Under a transformer's cover, a porcelain insulator is drawn up against a flat stainless plate by an M20 stem, and needs a layer between that keeps the glaze from cracking on the metal. The plate's hole is 45 mm. The insulator is 70 mm outside, and a recess leaves it a flat rim from 47 mm outward. The neck of an upper insulator, 43 mm across, passes through the middle. Sealing is done above the cover, so this layer only spreads pressure. It lies in oil vapour and splashes at up to 95 °C. Three in each transformer make 900 a year.

Fired porcelain is never quite flat, and on bare steel its high spots would take the whole clamping force. A thin layer that gives a little spreads it. Pressboard suits, since it stands hot oil and doesn't creep away under the nut as soft rubber would. No seal is asked for here.

The ring is 70 mm outside, like the insulator, so the whole rim is supported: π/4 x (70² - 47²) = 2100 mm2. Its hole is 44 mm. That clears the 43 mm neck by 0.5 mm all round, so the neck centres the ring while it is fitted from below.

It is 2 mm thick, enough to even out the surfaces while adding little to the stack that the stem clamps. A flat ring in thin board is cut in one stroke by a simple steel-rule die.

CAD program (CadQuery, mm):

```python
"""Output cushion."""

import cadquery as cq

LINER_T = 2
OUTPUT_X = (-243, -129, -15)
OUTPUT = {"stem": 20, "hole": 45, "d": 70, "h": 60, "length": 228, "under": 95, "threads": (58, 66), "seat": 12, "washers": (4, 5), "at": OUTPUT_X}
NECK_PLAY = 2

outer = OUTPUT["d"]
inner = OUTPUT["hole"] - NECK_PLAY / 2
height = LINER_T

result = cq.Workplane("XY").circle(outer / 2).circle(inner / 2).extrude(height)
```
